- Job: closes the hinged flap over a car charger's socket and holds it on its foam seal.
- Motion: the flap opens 91°. One finger at its tip, 79 mm from the hinge axis, must open it with under 10 N.
- Torque needed when shut: the seal takes 9 kPa on about 200 mm², 40 mm from the axis, so 72 N·mm.
- Hinge pin: 3 mm diameter, with 33 mm free between a fixed fork on the left and the flap's knuckle on the right.
- Fixed seat: faces outward, 3 mm behind the axis and 6 to 8 mm above it, within 4.5 mm of the fork.
- Moving seat: the flap's heel beside the knuckle, a flat 3 mm from the axis and 12 mm long. From straight down it points 48° toward the wall when shut, and 43° away from it when open.
- Room elsewhere: 6 mm radius about the axis.
- Rainwater can reach it; -30 to +50 °C.
- Quantity: 40,000 a year.

The torque must beat the seal's 72 N·mm when shut, yet stay well under 790 N·mm (10 N x 79 mm) when open. That asks for a soft spring with preload, so I fill the pin's free length with turns: 21 of 1.4 mm wire, about 32 mm long.

With a 5.6 mm mean coil the rate is 190,000 x 1.4⁴ / (64 x 5.6 x 21.1) = 97 N·mm per radian, or 1.69 per degree. A preload of 72° gives about 121 N·mm shut and 275 open, which is 3.5 N at the tip. The rest of the 10 N is left for the flap's weight and friction.

Bending stress at the coil's inside, fully open, is 1.23 x 32 x 275 / (π x 1.4³) = 1,260 MPa. With half the turns and the same shut torque it would pass 1,900.

The coil is left-handed, so opening winds it tighter. Its bore closes from 4.3 to 4.2 mm and stays wider than the pin. Straight 9 mm legs reach past the fixed seat and lie along the moving one.

The program draws the spring free, as it is coiled: 20.67 turns of 5.71 mm mean diameter, with the moving leg 60° from the fixed one, on the wall's side. In place, with the flap 74° open, it is wound 72 + 74 = 146° further, to 21.07 turns of 5.6 mm. Coiled to that shape it would have no preload and would not press the flap shut.

It is coiled from stainless 301 spring wire, because rain can get behind the cover.

CAD program (CadQuery, mm):

```python
"""Flap spring, drawn free, as coiled.

The origin is at the fork's end of the coil's axis, which in place lies 0.5 mm outward of the pin's.
x points to the wall, y up, z to the right along the pin.
"""

from math import asin, atan2, degrees, hypot, radians, tan
import cadquery as cq

RIB_DRAFT = 0.5
EDGE_Y = 29.5
FLAP_OPEN = 74  # where COIL_R and COIL_PITCH hold; the full swing is FLAP_SWING
FLAP_SWING = 91
HINGE_Y = 38.5
HINGE_Z = 115.5
NECK_W = 36
KNUCKLE_X = -1
SLOT_Z = 120
WIRE_D = 1.4
COIL_R = 2.8
COIL_PITCH = 1.45
COILS = 21
SPRING_LEG = 9
LEG_SEAT = 3  # from the hinge's axis to the faces that the spring's legs press on
HEEL = LEG_SEAT - (NECK_W / 2 - KNUCKLE_X) * tan(radians(RIB_DRAFT))
STOP = (HINGE_Y - EDGE_Y, SLOT_Z - HINGE_Z)
HEEL_ANGLE = degrees(atan2(STOP[1], STOP[0]) + asin(HEEL / hypot(*STOP))) - FLAP_SWING  # from straight down, flap shut
SPRING_TURNS = COILS + (HEEL_ANGLE + FLAP_OPEN) / 360  # in place, with the flap at FLAP_OPEN
PRELOAD = 72  # degrees, flap shut
FREE_TURNS = SPRING_TURNS - (PRELOAD + FLAP_OPEN) / 360
FREE_R, FREE_PITCH = (v * SPRING_TURNS / FREE_TURNS for v in (COIL_R, COIL_PITCH))  # the same wire in fewer turns


def spring_path():
    """Along z; the fixed leg comes in from +y. Opening the flap winds it tighter."""
    coil = cq.Wire.makeHelix(FREE_PITCH, FREE_PITCH * FREE_TURNS, FREE_R, lefthand=True).Edges()[0]
    params = [coil.paramAt(k / COILS) for k in range(COILS + 1)]
    turns = [coil.trim(u0, u1) for u0, u1 in zip(params, params[1:])]
    start, end = coil.positionAt(0), coil.positionAt(1)
    fixed, moving = (cq.Vector(t.x, t.y, 0).normalized() * SPRING_LEG for t in (coil.tangentAt(0), coil.tangentAt(1)))
    return cq.Wire.assembleEdges(
        [cq.Edge.makeLine(start - fixed, start), *turns, cq.Edge.makeLine(end, end + moving)]
    )


path = spring_path()
result = (
    cq.Workplane("XZ", origin=(FREE_R, SPRING_LEG, 0))
    .circle(WIRE_D / 2)
    .sweep(path, transition="transformed")
)
```
